The saddle joins a belt-driven guide to the work table of a dispensing machine. Heights are above the deck, x from the machine's centre (right positive), y from the saddle's middle (front positive).

- Two guide blocks, 44 wide and 77.5 long, centred at x 18.5, y ±39, tops at height 8. M5 threads on 32 (x) by 36 (y).
- Table underside at height 35; M5 screws at x ±68, y ±40.
- Belt anchor: top at height 4, M3 threads at x −29.5, y 26 and 68.
- Guide walls stand from x ±42 to ±48, up to height 11.5. Outside them is deck.
- A fixed cover hangs overhead: inside top at 27.5 as far as x ±51, but at 23 from x ±52.5 to ±57.5; skirts from x ±57.5 to ±60 down to height 17.
- At the rear end of its travel the saddle passes over the belt's pulley bracket: top at height 3.5, from x −39 to −4.5.

The payload is 10 kg anywhere on a table 440 mm wide. An end stop can hit the saddle's end with 1100 N, centred at x −4, height 13. The blocks must sit parallel. 300 a year.

The path from blocks to table winds over the guide walls and under the cover's skirts, and it is the same along the whole length. That suits an extrusion. I use 6061-T6, sawn to 156 mm so that both blocks lie fully under it.

The middle plate is 13 mm thick over the blocks. Above the guide walls it thins to 8.5 mm, with 1 mm of air below. 98 N at the table's edge puts about 210 N on one row of ears, and there 210 × 27 mm over 1880 mm³ is 3 MPa. The thinnest section is the 7.5 mm neck between the room for the guide wall and the room for the cover's skirt. Counted over the ears' 96 mm only, 210 × 15.25 mm over 900 mm³ is 3.6 MPa, and the direct pull adds 0.3 MPa. The blocks sit right of centre, so the left row also bends the 13 mm plate at their edge, 64.5 mm away: 210 × 64.5 mm over 4390 mm³ is 3.1 MPa.

Block seat, anchor seat and ear tops have 0.5 mm of stock and are milled parallel. A 2 mm shoulder beside the block seat lines up both blocks. The ears are 13 mm wide, to take M5 threads 12 mm deep, and run 2 mm above the deck. They need to reach only just past the table's screws, so I cut them back to 96 mm, with 8.5 mm corners for the cutter.

The part in OpenSCAD (millimetres):

```openscad
/*
Y saddle.

x runs to the left from 4 mm left of the machine's centre, y to the front from the saddle's middle,
and z up from the underside of the guide's bed, 34 mm below the deck.
RIGHT and REAR are only +x and +y here: they point to the machine's left and front.
*/

$fn = 96;
eps = 0.01;

BOTH = [-1, 1];
PITCH_5 = 0.8;
CLEARANCE_3 = 3.4;
CLEARANCE_5 = 5.5;
DECK_Z = 130;
LEDGE_Z = 66;
CROSS_SIZE = 30;
FLOOR = 9;
RAIL_SEAT = 12;
SHOULDER = 2;  // how far the blocks' shoulder reaches down beside their seat
BELT_X = 12;
BELT_BACK = 1.3;
PULLEY_R = 9.17;
ANCHOR_THICK = 6;
ANCHOR_Z = 38;
ANCHOR_BACK = 31;
ANCHOR_FIX = 21;
ANCHOR_X = BELT_X + PULLEY_R + BELT_BACK;

// HGH20CA
block_width = 44;
guide_top = 30;
pattern = [32, 36];

saddle = 156;
saddle_top = 55;
anchor_y = saddle / 2 - ANCHOR_BACK;
rail_x = -block_width / 2 - 0.5;
block_edge = rail_x + block_width / 2;
block_top = RAIL_SEAT + guide_top;

BED_Z = LEDGE_Z + CROSS_SIZE;
BED_MID = -4;
Y_EAR_X = 68;
Y_EAR_FIX = 40;
TABLE_Z = 165;
Y_EAR_CUT = [56.5, 48];  // the ears are shorter than their saddle
EAR_CORNER = 8.5;

function corners(pitches, x = 0, y = 0, z = 0) =
    [for (a = BOTH, b = BOTH) [x + a * pitches[0] / 2, y + b * pitches[1] / 2, z]];

// An outline from its right half, shifted by x and y.
function both_halves(points, x = 0, y = 0) = concat(
    [for (p = points) [x + p[0], y + p[1]]],
    [for (i = [len(points) - 1 : -1 : 0]) [x - points[i][0], y + points[i][1]]]
);

// A through hole, with its mouth at the origin.
module clear(d, depth) {
    translate([0, 0, -depth - eps])
        cylinder(d = d, h = depth + 2 * eps);
}

// The room that drill and tap leave, with its mouth at the origin.
module tapped(size, pitch, depth) {
    r = (size - pitch) / 2;
    drilled = depth + 3 * pitch;
    translate([0, 0, -depth])
        cylinder(d = size, h = depth + eps);
    rotate_extrude()
        polygon([[0, 0], [0, -drilled - r * tan(31)], [r, -drilled], [r, 0]]);
}

// The holes of a saddle, about its middle
module saddle_holes() {
    // blocks
    for (s = BOTH, p = corners(pattern, rail_x, s * saddle / 4, saddle_top))
        translate(p) clear(CLEARANCE_5, saddle_top - block_top);
    // anchor
    for (s = BOTH)
        translate([ANCHOR_X + ANCHOR_THICK / 2, anchor_y + s * ANCHOR_FIX, saddle_top])
            clear(CLEARANCE_3, saddle_top - ANCHOR_Z);
    // ears
    for (p = corners([2 * Y_EAR_X, 2 * Y_EAR_FIX], BED_MID, z = TABLE_Z - BED_Z))
        translate(p) tapped(5, PITCH_5, 12);
}

// A rectangle between two values of x and of y.
module strip(x, y) {
    translate([x[0], y[0]])
        square([x[1] - x[0], y[1] - y[0]]);
}

// The saddle of Y winds over the bed's walls and under the cover's skirts
module y_saddle_section() {
    seat = BED_Z + block_top - SHOULDER;
    top = BED_Z + saddle_top;
    outline = [
        [41, seat], [41, 142.5], [49, 142.5], [49, DECK_Z + 2],
        [Y_EAR_X + 6.5, DECK_Z + 2], [Y_EAR_X + 6.5, TABLE_Z],
        [Y_EAR_X - 6.5, TABLE_Z], [Y_EAR_X - 6.5, 143], [56.5, 143], [56.5, top]
    ];
    difference() {
        union() {
            polygon(both_halves(outline, BED_MID, -BED_Z));
            strip([ANCHOR_X - 2, ANCHOR_X + ANCHOR_THICK + 2], [ANCHOR_Z, seat - BED_Z + eps]);
        }
        // the guide blocks' seat, from its edge to the shoulder that the blocks are pushed against
        strip([BED_MID - 42, block_edge], [FLOOR, block_top]);
    }
}

module ear_cuts() {
    linear_extrude(TABLE_Z - BED_Z + 1)
        for (p = corners([for (reach = Y_EAR_CUT) 2 * reach + saddle], BED_MID))
            translate([p[0], p[1]])
                offset(r = EAR_CORNER)
                    square(saddle - 2 * EAR_CORNER, center = true);
}

difference() {
    rotate([90, 0, 0])
        linear_extrude(saddle, center = true)
            y_saddle_section();
    ear_cuts();
    saddle_holes();
}
```
